The housing of a small pallet truck needs a wall on the fork side, above the opening where the forks come out. Widths are from the middle plane, heights from the floor.

- Housing: side walls turn in and end at ±280, from 315 up; the roof's underside is at 496 out to ±180, then falls at 6°. All are 1.2 mm steel and form one white shell.
- Below 315, black skirts on the chassis stand beside the panel and end at ±281. The housing lifts off them.
- Chassis tabs behind it have M4 threads at ±88, 473. They can be 0.5 mm out of place.
- An emergency stop for a 22 mm hole sits at -190, 400, and is struck with the palm.
- The lift's carriage plate moves up and down 2.5 mm behind the panel's inner face.
- The forks' heels rise to 172 below it, and need a finger's room, 25 mm.
- People reach in here to the load. 200 housings a year.

To weld cleanly to its neighbours, the panel is the same 1.2 mm sheet, in DC01, laser-cut and folded once. It spans 560 mm between the side walls, and its top edge follows the roof, flat in the middle and falling at 6° outside. Its sides are welded from 315 up; below that they stand free, 1 mm from the skirts.

The lower edge is at 203 mm, 31 mm above the raised heels. A bare sheet edge there would flex, and would meet a hand that comes up from below, so it is folded into an 8 mm lip. The lip points outward, toward the forks, because the carriage plate passes only 2.5 mm behind. Its own cut edge so faces the people who reach in, and must be broken with care. Its two front corners, at ±280, stand 6.8 mm out of the panel, and left square they would be sharp points for a hand. They are rounded by 5 mm in the laser cutting, which the lip's 5.6 mm of flat beyond the bend has room for.

The two fixing holes are 5.5 mm for M4, which gives 0.75 mm each way for tabs that may be 0.5 mm out. The stop button's hole is 22.3 mm. Remaining cut edges are broken by 0.3 mm before painting, for hands and so that the paint holds on them.

CAD program (CadQuery, mm):

```python
"""Rear panel."""

import math
import cadquery as cq

EDGE_BREAK = 0.3  # brushed onto the cut edges of large sheets that a hand or a lead meets
HALF = 329
REAR_X = -1.5
WALL_T = 1.2
RETURN_HALF = 280  # where the rear panel meets wall and skirts
MOUTH_Z = 203
REAR_LIP = 8
LIP_R = 5  # the lip's front corners, which stand out where people reach in
ROOF_Z, ROOF_FLAT_HALF, SHOULDER = 497, 180, 6
BUTTON_HOLE = 22.3
REAR_STOP = (-190, 400)
COVER_HOLE = 5.5  # M4, with room for the welded frame's scatter
REAR_SCREW = (88, 473)
BEND_R = 2 * WALL_T  # outside radius of the fold


def both_sides(half):
    """An outline in y and z that is symmetric about y = 0."""
    return half + [(-y, z) for y, z in half[::-1]]


def is_cut_edge(edge):
    """Where both faces of the sheet meet its rim; round holes are left out."""
    if edge.IsClosed():
        return False
    # lines across the sheet's thickness and along the full width of the bend
    return edge.geomType() != "LINE" or not any(
        math.isclose(edge.Length(), length, rel_tol=0.02) for length in (WALL_T, 2 * RETURN_HALF)
    )


def roof_line():
    """The roof's underside in y and z, a little past both walls."""
    z, reach = ROOF_Z - WALL_T, HALF + 10
    low = z - (reach - ROOF_FLAT_HALF) * math.tan(math.radians(SHOULDER))
    return [(-reach, low), (-ROOF_FLAT_HALF, z), (ROOF_FLAT_HALF, z), (reach, low)]


brushed = True

line = roof_line()
under_roof = (
    cq.Workplane("YZ")
    .polyline([(line[0][0], 0), *line, (line[-1][0], 0)])
    .close()
    .pushPoints(both_sides([REAR_SCREW]))
    .circle(COVER_HOLE / 2)
    .pushPoints([REAR_STOP])
    .circle(BUTTON_HOLE / 2)
    .extrude(2 * REAR_LIP, both=True)
)

panel = (
    cq.Workplane("XZ")
    .moveTo(REAR_X, ROOF_Z)
    .lineTo(REAR_X, MOUTH_Z + BEND_R)
    .tangentArcPoint((REAR_X + BEND_R, MOUTH_Z), relative=False)
    .lineTo(REAR_X + REAR_LIP, MOUTH_Z)
    .lineTo(REAR_X + REAR_LIP, MOUTH_Z + WALL_T)
    .lineTo(REAR_X + BEND_R, MOUTH_Z + WALL_T)
    .tangentArcPoint((REAR_X + WALL_T, MOUTH_Z + BEND_R), relative=False)
    .lineTo(REAR_X + WALL_T, ROOF_Z)
    .close()
    .extrude(RETURN_HALF, both=True)
    .intersect(under_roof)
    .edges("|Z")
    .edges(">X")
    .fillet(LIP_R)
)
if brushed:
    panel = panel.edges().filter(is_cut_edge).chamfer(EDGE_BREAK)

result = panel
```
